Cover for the left side of a humanoid robot's pelvis, over the upright drive that turns the leg.

Datum: x from the robot's middle, y back from the drive's axis, z up from the top of the pelvis plate.

- The drive is a cylinder, 100 in diameter, about x = 102, y = 0, reaching z = 71. It needs air around it.
- The plate has two M3 threads in its top, at x = 60, y = ±55.5. The screwdriver comes from above.
- Below, the leg's bracket and the hood on it swing 45° each way behind and beside the drive. The bracket's top is at z = −9, the hood's at z = −11.
- With the leg raised level, the thigh comes up to about z = −20 under the cover's front edge.
- A red liner, 1.5 mm thick, is glued inside above z = 66 and should be seen from the front corner.
- The cover must go on and come off without removing the drive.
- Indoor use, light knocks from totes.

Quantity: 50 a year.

The shape wraps round a drive on three sides and is needed only fifty times a year, so I print it in PA12 powder and paint it white.

The wall is 3 mm thick. Its inner face lies about 157 mm from the robot's middle, while the drive reaches 152, which leaves 5 mm for air there. At the front corner the gap narrows to about 2.6 mm near the plate, so most of the air passes behind the drive and on its side toward the middle. The side toward the middle is open, so the wing slides on from outside with the drive in place.

Two lugs, 12 mm high, grow inward from the wall onto the plate. Each is sunk from above until 2.5 mm remains under the screw head, so a short M3 screw holds it and the driver has a straight way in.

The lower edge reaches about z = −16 at the front, some 4 mm above the raised thigh. It rises to about z = 3 beside the drive and stays above −3 behind it, clear of the leg's bracket at −9. A slot through the upper front corner, in a shallow 1.2 mm hollow, shows the red liner.

The model, in CadQuery:

```python
"""Pelvis wing left. The brief's y = 0 and z = 0 lie at y = 12 and z = 919 here."""

import math
import cadquery as cq

FAR = 400  # reach of a cut that goes right through

HIP_Z = 820
TRUNK_Y = 12
CLEARANCE = 3.4
COUNTERBORE = 6

RUN_GAP = 1  # between a link and the next
COLLAR = 8  # thickness of the link that carries the drive
YAW_DROP = 90
YAW_Z = HIP_Z + YAW_DROP
WEB_FOOT = YAW_Z + RUN_GAP + COLLAR
WING_SCREWS = [(60, TRUNK_Y + y) for y in (-55.5, 55.5)]

WALL = 3
REBATE = 1.2
# A row is z, half width, y from, y to, and how much the front and the rear corners are cut in x and y.
PELVIS = (
    (890, 160, -66, 96, 76, 50, 52, 46),
    (950, 161, -64, 98, 72, 46, 52, 46),
    (992, 160, -63, 96, 66, 44, 52, 46),
    (1040, 142, -62, 90, 44, 36, 46, 42),
)
SOFT = 0.4  # 0.5 is fully rounded, less leaves facets

WING_FRONT = [(46, 890), (68, 992, 10), (120, 1036, 10), (FAR, 1036), (FAR, 880)]
WING_SIDE = [(-90, 896), (-20, 914, 40), (26, 923, 60), (56, 918, 40), (120, 916), (120, 1000), (40, 1034, 20), (-90, 1050)]
WING_SLOT = [(41, 1007, 3), (58, 990, 14), (94, 989, 6), (90, 1010, 10)]
WING_SCOOP = [(26, 1012, 3), (52, 984, 8), (102, 983, 3), (98, 1016, 3)]
AZIMUTH = 55  # the slot and the scoop are seen from here, in degrees round from the front, toward +x
COVER_GRIP = 2.5


def outline(plane, corners):
    """A polygon through (u, v) or (u, v, corner radius)."""
    points = [cq.Vector(c[0], c[1]) for c in corners]
    sketch = cq.Workplane(plane)
    for k, (p, corner) in enumerate(zip(points, corners)):
        a = (p - points[k - 1]).normalized()
        b = (points[(k + 1) % len(points)] - p).normalized()
        r = corner[2] if len(corner) > 2 else 0
        turn = a.getAngle(b)
        leg = r * math.tan(turn / 2)
        start = p - a * leg
        sketch = sketch.lineTo(start.x, start.y) if k else sketch.moveTo(start.x, start.y)
        if r:
            middle = p + (b - a).normalized() * (r / math.cos(turn / 2) - r)
            sketch = sketch.threePointArc(middle, p + b * leg)
    return sketch.close()


def contour(row):
    """The closed curve of one row: an octagon with blended corners."""
    z, half, y0, y1, fx, fy, bx, by = row
    corners = [cq.Vector(x, y, z) for x, y in ((bx - half, y1), (-half, y1 - by), (-half, y0 + fy), (fx - half, y0),
                                               (half - fx, y0), (half, y0 + fy), (half, y1 - by), (half - bx, y1))]
    poles = []
    for k, c in enumerate(corners):
        before, after = corners[k - 1], corners[(k + 1) % 8]
        a, b = c + (before - c) * SOFT, c + (after - c) * SOFT
        poles.append((before + c) * 0.5)
        for t in (SOFT / 2, 0.5, 1 - SOFT / 2):
            poles.append(a * (1 - t) ** 2 + c * (2 * t * (1 - t)) + b * t ** 2)
    points = [(poles[k - 1] + p * 4 + poles[(k + 1) % len(poles)]) * (1 / 6) for k, p in enumerate(poles)]
    edge = cq.Edge.makeSpline(points, periodic=True, parameters=list(range(len(points) + 1)))
    return cq.Wire.assembleEdges([edge])


def evened(rows, count):
    """Rows at even steps, on curves that pass through the given ones and never overshoot them."""
    steps = [math.hypot(b[0] - a[0], max(abs(v - u) for u, v in zip(a[1:4], b[1:4]))) for a, b in zip(rows, rows[1:])]
    rates = [[(v - u) / h for u, v in zip(a, b)] for a, b, h in zip(rows, rows[1:], steps)]
    slopes = [rates[0], *([2 * p * q / (p + q) if p * q > 0 else 0 for p, q in zip(a, b)] for a, b in zip(rates, rates[1:])), rates[-1]]
    out = []
    for i in range(count):
        s, k = i * sum(steps) / (count - 1), 0
        while k < len(steps) - 1 and s > steps[k]:
            s, k = s - steps[k], k + 1
        t, h = s / steps[k], steps[k]
        out.append([(1 + 2 * t) * (1 - t) ** 2 * a + t * (1 - t) ** 2 * h * p + t * t * (3 - 2 * t) * b + t * t * (t - 1) * h * q
                    for a, b, p, q in zip(rows[k], rows[k + 1], slopes[k], slopes[k + 1])])
    return out


def skin(depth=0):
    """The pelvis's body, or what lies deeper than depth under its surface; that runs past the open ends."""
    rows, last = [], len(PELVIS) - 1
    for k, row in enumerate(PELVIS):
        a, b = PELVIS[max(k - 1, 0)], PELVIS[min(k + 1, last)]
        half, y0, y1 = (row[i] + way * depth * math.hypot(1, (b[i] - a[i]) / (b[0] - a[0]))
                        for i, way in ((1, -1), (2, 1), (3, -1)))
        past = depth / 10 * ((k == last) - (k == 0))
        rows.append((row[0] + past, half, y0, y1, *(cut - depth * (2 - math.sqrt(2)) for cut in row[4:])))
    return cq.Workplane(obj=cq.Solid.makeLoft([contour(row) for row in evened(rows, 2 * len(rows))]))


def make_pelvis_wing():
    lugs = (
        cq.Workplane("XY", origin=(0, 0, WEB_FOOT))
        .pushPoints([(x, y + math.copysign(FAR / 2 - 5, y)) for x, y in WING_SCREWS])
        .rect(10, FAR)
        .extrude(12)
        .edges("|Z")
        .fillet(4)
    )
    # The form hollowed to a wall, with the lugs left standing
    wing = skin().cut(skin(WALL).cut(lugs))
    wing = wing.intersect(outline("XZ", WING_FRONT).extrude(FAR, both=True))
    wing = wing.intersect(outline("YZ", WING_SIDE).extrude(FAR))

    angle = math.radians(AZIMUTH)
    view = cq.Plane(
        origin=(0, 0, 0),
        xDir=(math.cos(angle), math.sin(angle), 0),
        normal=(math.sin(angle), -math.cos(angle), 0),
    )
    wing = wing.cut(outline(view, WING_SCOOP).extrude(FAR).cut(skin(REBATE)))
    wing = wing.cut(outline(view, WING_SLOT).extrude(FAR))

    # For M3 screws that come from above, down into the lugs
    holes = (
        cq.Workplane("XY", origin=(0, 0, WEB_FOOT))
        .pushPoints(WING_SCREWS)
        .circle(CLEARANCE / 2)
        .extrude(COVER_GRIP)
    )
    heads = (
        cq.Workplane("XY", origin=(0, 0, WEB_FOOT + COVER_GRIP))
        .pushPoints(WING_SCREWS)
        .circle(COUNTERBORE / 2)
        .extrude(FAR / 3)
    )
    return wing.cut(holes).cut(heads)


result = make_pelvis_wing()
```
